Fitters must be able to read a gearbox's type, ratio and serial number years after it was installed. This part is the blank that is marked with them afterwards.

- Place: a raised pad on the painted aluminium housing. Its flat is 35.7 x 24.7 mm, with corners rounded to about 2 mm.
- The pad lies 13 mm behind the face that may be bolted to a machine; nothing may reach that face.
- The wall behind the pad holds oil, so it may not be pierced.
- Surroundings: dust, oily hands and wiping; the housing can reach 90 °C.
- It carries no load.
- 30,000 a year, for a product sold on price.

With no holes allowed in the wall, the plate is glued, so it needs no holes either. It is a plain blank of 35 x 24 mm, which leaves about 0.35 mm of the pad showing all round and no edge hanging over to be caught when someone wipes it.

I choose half-hard aluminium strip, 1050-H14, 0.5 mm thick. It grows with heat almost as the housing does, so the glue is hardly sheared at 90 °C, and anodising protects the surface against wiping. At 0.5 mm it stays far behind the mounting face.

The corners are rounded to 2 mm, to follow the pad and leave no sharp points to lift. One stroke blanks the outline from strip, which suits the price and the quantity, and tumbling takes off the burr.

The part in build123d (millimetres):

```python
"""Nameplate."""

from build123d import *

PLATE_W = 35
PLATE_H = 24
PLATE_T = 0.5
PLATE_R = 2

with BuildPart() as plate:
    with BuildSketch():
        RectangleRounded(PLATE_W, PLATE_H, PLATE_R)
    extrude(amount=PLATE_T)

result = plate.part
```
